A carriage is fixed to a toothed belt by a clamp with a slot in it. One wall of the slot has grooves for the teeth; the part wanted here presses the belt into them. We need 900 a year.

Measured from the back of the belt before it is squeezed:
- the slot's plain wall is 4.25 away;
- the slot is 22 long and open at both ends, and 15 high, closed above and open below;
- the belt fills the slot's height and runs on out of both ends;
- two M3 set screws come through the plain wall, 12 apart along the belt and 8.5 above the slot's lower edge.

The belt's back should be pressed in by 0.1. The belt pulls with up to 126 N when its motor stalls. The part is slid in along the belt, and must not creep out while the machine runs.

Two screw tips alone would dig into the belt, so a flat bar spreads their force over the whole grip: 22 long and 14.8 high, which leaves 0.2 to slide in under the slot's roof. At 4 mm thick it passes the uncompressed belt with 0.25 to spare, and the screws then take up the gap.

Each screw ends in a dimple 3.2 wide and 1 deep. The dimples keep the bar from creeping along the belt, which friction alone might allow after many reversals.

The belt leaves the clamp over the bar's two end edges, so those have a 0.5 chamfer on the belt's side. It is a plain block milled from 6061.

The model, in FreeCAD:

```python
"""Belt keeper."""

import math
import FreeCAD as App
import Part
from FreeCAD import Vector

FORE = Vector(0, -1, 0)
LEAD_IN = 0.5
BELT_PITCH, BELT_W, PULLEY_TEETH = 3, 15, 20  # HTD 3M
PITCH_R = BELT_PITCH * PULLEY_TEETH / (2 * math.pi)
BELT_BACK = PITCH_R + 0.8
CLAMP_L = 22
CLAMP_SCREW = 6
KEEPER_T = 4
KEEPER_DIMPLE = 1
SQUEEZE = 0.1


def pair(middle, half):
    return middle - half, middle + half


def block(xs, ys, zs):
    """A box between the given faces."""
    size = [max(v) - min(v) for v in (xs, ys, zs)]
    return Part.makeBox(*size, Vector(min(xs), min(ys), min(zs)))


def rod(d, start, way, length):
    """A cylinder from start along way."""
    return Part.makeCylinder(d / 2, length, start, way)


def make_belt_keeper():
    """Squeezes the belt's back into the clamp's grooves; the set screws' tips sit in its dimples.
    The belt's back, before it is squeezed, lies at y = BELT_BACK, and y runs on toward the slot's plain wall;
    x = 0 is the middle of the slot's length, and z = 0 is 7.5 above its lower edge."""
    face = BELT_BACK - SQUEEZE
    keeper = block(pair(0, CLAMP_L / 2), (face, face + KEEPER_T), (-BELT_W / 2, BELT_W / 2 - 0.2))
    edges = [e for e in keeper.Edges
             if e.BoundBox.ZLength > 1 and e.CenterOfMass.y < face + 0.01]
    keeper = keeper.makeChamfer(LEAD_IN, edges)
    for x in pair(0, CLAMP_SCREW):
        keeper = keeper.cut(rod(3.2, Vector(x, face + KEEPER_T, 1), FORE, KEEPER_DIMPLE))
    return keeper


result = make_belt_keeper()
Part.show(result)
```
